When the nozzle of a liquid filler blocks, a spring-loaded ball opens a way back to the pump's inlet. This part closes the valve's bore and backs up the spring. Distances are from the flat face of the pump cover, inwards.

- Port: G1/4 to ISO 1179, tapped 13 mm deep, sealed by a bonded washer 1.5 mm thick. Behind the thread the bore is 11.8 mm, and from 20 mm deep it is 10 mm.
- Ball: 8 mm, its centre 31.35 mm deep when shut. It must stop after 2.5 mm of lift.
- Spring: 7 mm outside, 0.7 mm wire, 18 mm long when fitted, pressing with 7.8 N. It must not buckle or rub on the bore.
- Oil, shampoo and rinse water at 60 °C, 3 bar.
- It has to come out with an ordinary spanner for cleaning.
- 300 a year.

One turned piece does three jobs: it closes the port, seats the spring and stops the ball. It is 316, made from hexagon bar so that the 19 mm spanner flats need no milling, and then passivated. The pump cover is 316 too, and such a pair of threads can seize when dry, so the stud gets a thin coat of food-grade anti-seize paste each time it goes in. It must be food-grade because the washer seals outside the thread, so the liquid that is filled touches the paste.

The stud is 12 mm long. With the 1.5 mm washer under the head, its end lies 10.5 mm deep, just where an 18 mm spring reaches the ball. A 2 mm thread relief beside the head lets the thread run out and the washer sit flat.

From the stud's end a 5 mm pin reaches 14.35 mm further. It fits inside the 5.6 mm spring with 0.3 mm a side and keeps it straight, and its tip meets the ball after 2.5 mm of lift. Pin and stud are turned in one chucking, so they run true.

At 3 bar, acting out to the washer's 13.7 mm bore, liquid and spring load the thread with only 0.3 × 147 + 7.8 = 52 N, besides the pull of tightening.

CAD program (CadQuery, mm):

```python
"""Relief plug.

z = 0 is the underside of the head, 1.5 mm outside the pump cover's flat face; the pin points to -Z, into the bore.
Names in _Y count inwards from the middle of the pump cover, which is 30 mm deep.
"""

from math import cos, radians, sqrt
import cadquery as cq

EDGE = 0.4
PUMP_SIZE = (60, 60)
PORT_D = 13.157
STUD_L = 12
HEX_AF, HEX_H, WASHER_T = 19, 10, 1.5
VALVE_SEAT_Y = 4
VALVE_SEAT_D = 6
BALL_D = 8
BALL_LIFT = 2.5
GUIDE_D = 5
BALL_Y = VALVE_SEAT_Y - sqrt(BALL_D**2 - VALVE_SEAT_D**2) / 2
PLUG_END_Y = STUD_L - WASHER_T - PUMP_SIZE[1] / 2
GUIDE_L = BALL_Y - BALL_D / 2 - BALL_LIFT - PLUG_END_Y


def turned(*outline):
    """A solid of revolution about Z from (diameter, z) corners."""
    return (
        cq.Workplane("XZ")
        .polyline([(d / 2, z) for d, z in outline])
        .close()
        .revolve(360, (0, 0), (0, 1))
    )


def corner_cone(flats):
    """The cone that breaks a hexagon's corners: small diameter, large diameter, height."""
    return 0.95 * flats, 1.2 * flats, 0.07 * flats


def hexagon(flats, height):
    """The plug's head, with chamfered corners."""
    face, wide, drop = corner_cone(flats)
    return (
        cq.Workplane("XY")
        .polygon(6, flats / cos(radians(30)))
        .extrude(height)
        .intersect(turned((0, 0), (face, 0), (wide, drop), (wide, height - drop), (face, height), (0, height)))
    )


RELIEF_D, RELIEF_W = 11, 2  # thread relief
PORT_STUD = [(RELIEF_D, -STUD_L), (PORT_D, 1 - STUD_L), (PORT_D, -RELIEF_W), (RELIEF_D, -RELIEF_W), (RELIEF_D, 0)]

# guides the spring and stops the ball
GUIDE = [
    (GUIDE_D - 2 * EDGE, -STUD_L - GUIDE_L),
    (GUIDE_D, -STUD_L - GUIDE_L + EDGE),
    (GUIDE_D, -STUD_L),
]

result = hexagon(HEX_AF, HEX_H).union(turned((0, -STUD_L - GUIDE_L), *GUIDE, *PORT_STUD, (0, 0)))
```
